In a loading station, an air cylinder moves a carriage plate up and down, and a slim pusher hangs below the plate. This part joins the pusher to the cylinder's rod and keeps the rod from working loose in the plate.

What it meets, all on one vertical axis, with the plate's underside as datum:
- The rod's M8 thread is screwed through the plate and sticks out 8 mm below it.
- The pusher has an M8 stud 12 mm long, relieved over its first 2.5 mm, above a flat shoulder 13 mm across. Its shank will be cut to suit.

Further needs:
- Push 188 N, pull 158 N, about 16 strokes a minute.
- At the bottom of the stroke 38 mm is free under the plate, for this part and the pusher's shoulder together. The plate is 28 mm wide there.
- The pusher must be changeable without disturbing the cylinder.
- Ten a year.

Both mating threads are M8, so one tapped sleeve does both jobs. Screwed up the rod against the plate, it acts as a lock nut. The pusher then screws in from below.

The length follows from the studs: 8 mm of rod, 12 mm of pusher and 2 mm between them make 22 mm. The two ends cannot meet, so each joint tightens on its own face. At the bottom of the stroke 16 mm stays free for the pusher's shoulder.

The outside is 20 mm. That gives the plate a broad face to lock against, covers the pusher's 13 mm shoulder, and stays inside the plate's 28 mm width.

It is turned from C45 bar and tapped right through, with 0.5 mm chamfers inside and out. Both threads are right-handed, so a tight pusher would turn a plain round sleeve with it and unlock the rod. Two flats 17 mm across are therefore milled over the lowest 10 mm. A spanner on them tightens the sleeve against the plate, and holds it still while the pusher is changed. They leave the upper face whole, and the lower one still covers the pusher's shoulder.

CAD program (build123d, mm):

```python
"""Pusher holder. It locks the piston rod in the carriage. Its lower end is z = 0; the plate's underside is z = 22."""

from build123d import *

LEAD_IN = 0.5
HOLDER_L = 22
FLATS, FLATS_H = 17, 10  # a spanner holds the sleeve here while the pusher is changed


def outline(points, r=0, plane=Plane.XY):
    with BuildSketch(plane) as shape:
        Polygon(*points, align=None)
        if r:
            fillet(shape.vertices(), r)
    return shape.sketch


def turned(points, edge=LEAD_IN):
    """The half section of a round piece, as (radius, z) anticlockwise, with its square outer corners chamfered."""
    corners = []
    for before, here, after in zip([points[-1], *points], points, [*points[1:], points[0]]):
        a, b = Vector(here) - Vector(before), Vector(after) - Vector(here)
        if edge and here[0] and min(a.length, b.length) > 1.4 * edge and a.normalized().cross(b.normalized()).Z > 0.99:
            corners += [tuple(Vector(here) + way.normalized() * edge)[:2] for way in (-a, b)]
        else:
            corners.append(here)
    return outline(corners, plane=Plane.XZ)


def stepped(start, *steps, bore=0, edge=LEAD_IN):
    """The half section of a shaft: each step is a diameter and the z at which it ends."""
    points, z = [(bore / 2, start)], start
    for d, end in steps:
        points += [(d / 2, z), (d / 2, end)]
        z = end
    return turned([*points, (bore / 2, z)], edge)


bore = 8
d = 20
length = HOLDER_L
edge = LEAD_IN

with BuildPart() as ring:
    revolve(stepped(0, (d, length), bore=bore, edge=edge))
    with Locations(*[(side * (FLATS + d) / 2, 0, 0) for side in (-1, 1)]):
        Box(d, d, FLATS_H, align=(Align.CENTER, Align.CENTER, Align.MIN), mode=Mode.SUBTRACT)

result = ring.part
```
